- Upper part of a drone propeller blade that turns clockwise seen from above. A lower part, shaped to suit this one, is bonded under it.
- Datum: the folding pivot's axis at the root's mid-height; the rotor's axis is 38 mm inboard.
- Pivot: a bush 16 mm outside and 15 mm high, shared by both parts. A 32 mm washer bears on the root's top.
- Tip: 572 mm from the pivot.
- Duty: 193 N per two-blade rotor in hover at about 2,000 rpm, 430 N at 3,000 rpm.
- The whole blade then pulls on its pivot with about 6.3 kN.
- Folds by hand; meets dust, fertiliser and stubble.
- A wear part, so it must be cheap to replace.
- 1,600 a year, plus spares.

A blade that breaks often has to come cheaply and identically out of a tool, so it is injection moulded in glass-filled nylon. It is heavier than laid-up carbon, which I accept for the price.

A solid root 13 mm thick would cool slowly and sink. The blade is therefore split along its camber line round a hollow with 2.5 mm skins, from 22 to 263 mm out. Both faces of the split have draft, so the hollow needs no slide.

This part keeps the whole trailing edge and everything beyond 485 mm, where the blade is too thin to divide. No glue line reaches the tip.

The chord grows to 84 mm at 170 mm out, where the blade is 10 mm thick, then tapers to a 2.4 mm tip. The pitch falls from 23° to 7°.

The eye is 42 mm across, with six ribs between its inner and outer rings. Each part has half the eye's height, so each hangs on the bush itself and the bond carries only shear.

The model, in build123d:

```python
"""Blade cw."""

from functools import cache
from math import radians, sqrt, tan
from build123d import *

HUB_W = 32
ROOT_R = 21
ROOT_T = 15
BLADE_ROWS = [(8, 16, -17, 0, 0, 13), (28, 18, -19, 2, 7, 13), (50, 23, -28, 7, 17, 12), (72, 28, -41, 13, 23, 11.5), (110, 32, -49, 16, 22, 11), (170, 34, -50, 15, 18, 10),
              (250, 33, -46, 13, 14, 8.6), (330, 31, -39, 12, 11, 7.2), (410, 28, -32, 12, 9, 5.8), (480, 25, -26, 12, 8, 4.6), (530, 19, -22, 12, 7, 3.5), (556, 12, -20, 11, 7, 2.8),
              (572, 0, -17, 10, 7, 2.4)]
BUSH_D, BLADE_GATE = 16, 20  # the flat where the gate is cut off, from the pivot
BLADE_NOSE = 2.2
BLADE_EDGE = 1.2
BLADE_SKIN, HOLLOW_CHORD, HOLLOW_SPAN, BOND = 2.5, (0.08, 0.55), (22, 263), 0.1  # two shells, bonded along the camber line round a hollow
EYE_CORE, EYE_SKIN, EYE_RIB, EYE_RIBS = (11.5, 17.5), 3.5, 3, 6
BLADE_SEAM = [(28, -11), (72, -26), (110, -31), (170, -30), (330, -19), (485, -7)]  # behind it and beyond it the upper shell has the blade's whole thickness
X, Y, Z = Vector(1, 0, 0), Vector(0, 1, 0), Vector(0, 0, 1)
BOTH = (1, -1)


def rod(at, along, d, length):
    return Solid.make_cylinder(d / 2, length, Plane(origin=Vector(at), z_dir=Vector(along)))


def cut(*tools):
    add(list(tools), mode=Mode.SUBTRACT)


def outline(points, radius=0, plane=Plane.XY):
    """A polygon on a plane; radius rounds all corners, or each by its own value."""
    area = sum(a[0] * b[1] - a[1] * b[0] for a, b in zip(points, [*points[1:], points[0]]))
    face = Face(Wire.make_polygon([Vector(*p) for p in (points if area > 0 else points[::-1])]))
    for point, r in zip(points, radius if isinstance(radius, (list, tuple)) else [radius] * len(points)):
        if r:
            face = face.fillet_2d(r, [min(face.vertices(), key=lambda v: (Vector(v) - Vector(*point)).length)])
    return plane * face


def mirrored(half):
    """An outline from its half at +x."""
    return [*half, *[(-x, y) for x, y in reversed(half)]]


def turned(profile, radius=0):
    """A body about Z from its points (radius, height)."""
    return Solid.revolve(outline(profile, radius, Plane.XZ), 360, Axis.Z)


def prism(face, way):
    return Solid.extrude(face, Vector(way))


def blade_point(row, u, lift=0):
    """At the share u of a section's chord: on its camber line, or with lift +1 or -1 on its upper or lower face."""
    span, lead, trail, high, pitch, thick = row
    chord, edge, swell = lead - trail, BLADE_NOSE + (max(BLADE_EDGE, 4.5 - span / 16) - BLADE_NOSE) * u, 3.08 * sqrt(u) * (1 - u) ** 1.5
    z = high - u * chord * tan(radians(pitch)) + 0.16 * chord * u * (1 - u) * min(pitch / 7, 1)
    return Vector(span, lead - u * chord, z + lift * (edge + (thick - edge) * swell) / 2)


def blade_line(row, lift=0):
    return [blade_point(row, u, lift) for u in (0, 0.06, 0.18, 0.35, 0.55, 0.78, 1)]


def blade_row(span):
    a, b = next((a, b) for a, b in zip(BLADE_ROWS, BLADE_ROWS[1:]) if span <= b[0])
    return [u + (v - u) * (span - a[0]) / (b[0] - a[0]) for u, v in zip(a, b)]


def blade_rows():
    """The rows at steps of 24 or less, so that the loft does not bulge."""
    return [blade_row(span) for span in (8, 28, 50, 72, *range(95, 530, 24), 540, 558, 572)]


def camber_section(line, reach=110, past=0.5):
    """The camber line runs a little past both edges of the blade before it levels out."""
    points = [line[0] + Y * past, *line[1:-1], line[-1] - Y * past]
    first, last = points[0], points[-1]
    corners = [last, Vector(last.X, -reach, last.Z), Vector(last.X, -reach, -80), Vector(last.X, reach, -80), Vector(last.X, reach, first.Z), first]
    return Wire([Edge.make_spline(points, parameters=list(range(len(points)))), *[Edge.make_line(a, b) for a, b in zip(corners, corners[1:])]])


def under_camber(above):
    """All under the blade's camber surface, raised by above; it runs out level at both edges and past both ends."""
    sections = [camber_section(blade_line(row)) for row in blade_rows()]
    return Pos(0, 0, above) * Solid.make_loft(sections).fuse(prism(Face(sections[0]), X * -80), prism(Face(sections[-1]), X * 50))


def blade_cores():
    """The hollow in the shank and the inner blade, and the pockets between the eye's ribs; all have draft from the camber line."""
    (first, last), (front, back), (inner, outer), deep = HOLLOW_SPAN, HOLLOW_CHORD, EYE_CORE, ROOT_T / 2 - EYE_SKIN
    levels = []
    for span, skin in ((first, BLADE_SKIN + 1.5), *[(row[0], BLADE_SKIN) for row in blade_rows() if first < row[0] <= last]):
        row = blade_row(span)
        shares = [front + 0.01, 0.18, 0.3, 0.42, back - 0.01]
        upper, lower = ([blade_point(row, u, lift) - Z * lift * skin for u in shares] for lift in BOTH)
        levels.append(Wire.make_polygon([blade_point(row, front), *upper, blade_point(row, back), *lower[::-1]]))
    pockets = turned([(inner, 0), (inner + 0.2, deep), (outer - 0.2, deep), (outer, 0), (outer - 0.2, -deep), (inner + 0.2, -deep)])
    rib = prism(outline(mirrored([(EYE_RIB / 2 + 0.2, -deep - 1), (EYE_RIB / 2, 0), (EYE_RIB / 2 + 0.2, deep + 1)]), plane=Plane.YZ), X * ROOT_R)
    return [Solid.make_loft(levels, ruled=True), *pockets.cut(*[Rot(0, 0, k * 360 / EYE_RIBS) * rib for k in range(EYE_RIBS)]).solids()]


def lower_shell_room(grow):
    (first, _), (last, _) = BLADE_SEAM[0], BLADE_SEAM[-1]
    plan = [(-60, 60), (-60, -60), (first, -60), *BLADE_SEAM, (last, 60)]
    return under_camber(grow) & prism(outline(inset(plan, -2 * grow), plane=Plane.XY.offset(-60)), Z * 120)


@cache
def whole_blade():
    sections = []
    for row in blade_rows():
        upper, lower = (blade_line(row, lift) for lift in BOTH)
        sections.append(Wire([Edge.make_spline(upper, parameters=list(range(7))), Edge.make_line(upper[-1], lower[-1]),
                              Edge.make_spline(lower[::-1], parameters=list(range(7))), Edge.make_line(lower[0], upper[0])]))
    with BuildPart() as piece:
        add(Solid.make_loft(sections))
        add(turned([(0, -ROOT_T / 2), (ROOT_R - 0.2, -ROOT_T / 2), (ROOT_R, 0), (ROOT_R - 0.2, ROOT_T / 2), (0, ROOT_T / 2)]))
        cut(rod(Z * -ROOT_T, Z, BUSH_D - 0.04, 2 * ROOT_T))
        cut(Solid.make_cone(HUB_W / 2 + 0.5, HUB_W / 2 + 6, 3, Plane.XY.offset(ROOT_T / 2)))  # the washer's seat
        cut(prism(outline([(-ROOT_R, -ROOT_T), (0.2 - BLADE_GATE, -ROOT_T), (-BLADE_GATE, 0), (0.2 - BLADE_GATE, ROOT_T), (-ROOT_R, ROOT_T)], plane=Plane.XZ.offset(10)), Y * 20))
        cut(*blade_cores())
    return piece.part


def make_blade_ccw():
    """The upper shell, with the whole trailing edge and tip. Each shell hangs on the bush by its own half of the eye, so the bond bears only shear."""
    with BuildPart() as piece:
        add(whole_blade())
        cut(lower_shell_room(BOND / 2))
    return piece.part


def inset(points, by):
    """An outline, anticlockwise, with each side moved in."""
    moved = []
    for a, b, c in zip([points[-1], *points], points, [*points[1:], points[0]]):
        m, n = (Z.cross(Vector(*q) - Vector(*p)).normalized() for p, q in ((a, b), (b, c)))
        corner = Vector(*b) + (m + n) * (by / (1 + m.dot(n)))
        moved.append((corner.X, corner.Y))
    return moved


with BuildPart() as piece:
    add(mirror(make_blade_ccw(), Plane.XZ, mode=Mode.PRIVATE))

result = piece.part
```
